A floor jack's lifting arm is a steel channel with 3.5 mm walls, whose outer faces are 18 mm from the jack's middle. It swings on a fixed, hardened tube of 21.9 mm diameter. Each wall passes 29 kN to the tube, which is too much for its own thickness.

Design the piece that widens the bearing on each side. It becomes part of the arm and turns with it, through about 90° in a lift, on grease alone. The room along the tube ends at a fixed collar, 30 mm from the middle, and the arm must not bind against it. The wall's hole is 22 mm. The wall is flat up to 8 mm above the hole's middle, then bends over into the arm's top, which lies 15 mm above it.

Two go into every jack, so 200,000 a year.

On the wall alone the pressure would be 29,000 / (21.9 × 3.5) = 380 MPa, and the hole would soon be oval. A ring welded to the outside of the wall uses the free 12 mm. At 11.5 mm long it leaves 0.5 mm to the collar and brings the bearing length to 15 mm, and the pressure to about 88 MPa.

The bore is 22 mm, like the wall's, so the tube sees one continuous bearing with 0.1 mm of play. The outside is 31 mm. That gives a 4.5 mm wall round the bore. A weld has to bring the load from the arm into the ring, but it can't run all the way round: behind the ring's upper third the arm's bend falls away. The other 65 mm of the rim take a fillet with a 3 mm throat. The ring's share of the load, 29 × 11.5 / 15 = 22 kN, puts about 115 MPa of mean shear on it, and some 180 MPa at its ends with bending and twist. A fillet in S355 bears about 260 MPa.

S355 matches the arm and welds without trouble. The plain ring is sawn from tube, with its bore finished to size. Welding draws the bore in and could use up the 0.1 mm of play, so the rings are welded on a mandrel through both walls, and the bores are reamed to 22 mm afterwards.

The model, in FreeCAD:

```python
"""Arm boss, about the tube's axis. z = 0 is the wall's outer face, 18 mm from the jack's middle; +z points outward, to the collar."""

import FreeCAD as App
import Part
from FreeCAD import Vector

INSIDE = 35
COLLAR_T = 5
SPACER = INSIDE - COLLAR_T  # from the jack's middle to the collar's face
ARM_HALF = 18
TUBE_D, ARM_BOSS_D, ARM_BOSS_L = 22, 31, SPACER - ARM_HALF - 0.5
outside = ARM_BOSS_D
bore = TUBE_D
length = ARM_BOSS_L

result = Part.makeCylinder(outside / 2, length).cut(Part.makeCylinder(bore / 2, length))
Part.show(result)
```
